If a 480 V conductor touches the steel frame of our transfer switch's mechanism, the current must reach the earthed base until the source's fuse clears. Design the link between them. It must conduct at least as well as 1/0 AWG copper, 53.5 mm², which is what earths an 800 A circuit.

Datum: midway between two M6 threads in the frame's level seat, 16 mm apart. The seat goes on for 10 mm toward the base's side wall. That wall's inner face is 212.5 mm away and stands square to the seat. It has two M6 threads, also 16 mm apart, 16 mm below the seat's face. Frame and wall are bent sheet, so allow 2 mm either way in their distance.

An interlock bar slides across underneath, its top 4.7 mm below the seat's face. A clear cover lies 24 mm above. The cabinet is dry. We build 600 switches a year, with one link each.

A copper strip of 32 x 2 mm has 64 mm², against the 53.5 mm² asked for. At the wall's two holes 34 mm² remain, but only for a few millimetres, where the current already passes into the wall.

The flat section suits the place. The strip leaves the seat at its own level, so it stays 4.7 mm above the sliding interlock bar and well below the cover. At the wall it bends down once, into a leg 28 mm high.

Two M6 bolts at each end spread the current and keep the strap from turning, which a single bolt would allow. On the frame they pass through slots, 7 mm wide and 4 mm longer than that. These take up 2 mm either way between frame and wall, so the strap isn't forced when it is bolted down. The wall end has round 7.5 mm holes.

It is laser cut from copper ETP, bent and tinned, as tin keeps the joints with plated steel sound.

The part in CadQuery (millimetres):

```python
"""Earth strap. Bolts the mechanism's frame to the wall of the base, and carries an earth fault until the source's fuse clears it.

The brief's datum, midway between the frame's two threads, lies at x = 47, y = 0, z = 173. From there x runs toward the wall and z toward the cover."""

import cadquery as cq


def spaced(count, pitch):
    return [(k - (count - 1) / 2) * pitch for k in range(count)]


HEIGHT = 1727
SHEET = 1.5  # 16 gauge, bent at a radius of one thickness
BASE_RIGHT = 261
FRAME_X = 32
FRAME_T = 3
FRAME_TOP = 173
STRAP_W, STRAP_T, STRAP_Z, STRAP_SLOT = 32, 2, 157, 4  # 64 mm2 of copper, more than the 1/0 AWG that earths an 800 A circuit
STRAP_Y = spaced(2, STRAP_W / 2)
MOTOR_FOOT = (47, 99)
STRAP_NUTS, STRAP_WALL_NUTS = [(MOTOR_FOOT[0], y) for y in STRAP_Y], [(y, STRAP_Z) for y in STRAP_Y]

wall, top = BASE_RIGHT - SHEET, FRAME_TOP + STRAP_T

strap = (
    cq.Workplane("XZ")
    .polyline([
        (wall, STRAP_Z - 10),
        (wall, top),
        (FRAME_X + FRAME_T, top),
        (FRAME_X + FRAME_T, top - STRAP_T),
        (wall - STRAP_T, top - STRAP_T),
        (wall - STRAP_T, STRAP_Z - 10),
    ])
    .close()
    .extrude(STRAP_W / 2, both=True)
    .edges(cq.selectors.NearestToPointSelector((wall - STRAP_T, 0, top - STRAP_T)))
    .fillet(STRAP_T)
    .edges(cq.selectors.NearestToPointSelector((wall, 0, top)))
    .fillet(2 * STRAP_T)
)

nut_slots = cq.Workplane("XY").pushPoints(STRAP_NUTS).slot2D(STRAP_SLOT + 7, 7).extrude(HEIGHT)
wall_holes = cq.Workplane("YZ").pushPoints(STRAP_WALL_NUTS).circle(7.5 / 2).extrude(HEIGHT)

result = strap.cut(nut_slots).cut(wall_holes)
```
